A stand's post is a square tube that slips over a shorter one. One M10 bolt through both keeps them together, and this part goes round the bolt.

- Outer tube: 50 mm square, 2 mm wall. Inner tube: 45 mm square, 4 mm wall. Both have 16 mm holes in line, from front to back.
- The outer tube's foot does not touch the base, so this part carries post and load: 0.7 kN downward, passed from the outer tube to the inner.
- The bolt is tightened to about 10 kN, with 20 mm washers at both ends. That pull must not squeeze the tubes.
- It is pushed in by hand when the stand is put up, and pulled out for transport.
- Coating may make the holes slightly tight; the part itself must not rust.

Two a year.

One plain sleeve does both jobs: it is the cross pin between the tubes and the strut that takes the bolt's pull. I turn it from 303 stainless, since it slides in and out bare.

The outside is 15.9 mm, which leaves 0.1 mm of play in bare 16 mm holes. A usual coat of 0.06 mm narrows them by 0.12 mm and would keep the sleeve out, so all four are reamed back to 16 mm after coating. The length is 51 mm, 1 more than the post's nominal width. Such tube may be 0.5 mm oversize, and its coating adds about 0.1 mm: a sleeve of 50.2 mm could be 0.4 mm too short, and the bolt would then squeeze the post. At 51 mm the sleeve is 0.4 mm longer than even the widest post, so the washers meet its ends first, and the tube walls stay unsqueezed. A coated post of nominal width can shift 0.9 mm between the washers, about as much as the play between the two tubes.

A 10.5 mm bore clears the bolt. Both outer edges have a 0.5 mm chamfer to find the four holes. That leaves about 88 mm² at each end, so 10 kN gives 114 MPa, which 303 bears. On the post's two walls the 0.7 kN presses with only 700 / (2 × 2 × 15.9) = 11 MPa.

The model, in FreeCAD:

```python
"""Post spacer. Pins the post to the stub, and takes the bolt's pull off their walls."""

import FreeCAD as App
import Part
from FreeCAD import Vector

EDGE = 0.5  # lead-in chamfers and broken edges

TUBE = 50
M10_CLEAR = 10.5
SPACER_HOLE = 16
SPACER_PLAY = 0.1
SPACER_LONG = TUBE + 1  # longer than the post at its widest, coated

spacer = Part.makeCylinder((SPACER_HOLE - SPACER_PLAY) / 2, SPACER_LONG)
spacer = spacer.makeChamfer(EDGE, [e for e in spacer.Edges if isinstance(e.Curve, Part.Circle)])
spacer = spacer.cut(Part.makeCylinder(M10_CLEAR / 2, SPACER_LONG + 2, Vector(0, 0, -1)))

result = spacer
Part.show(result)
```
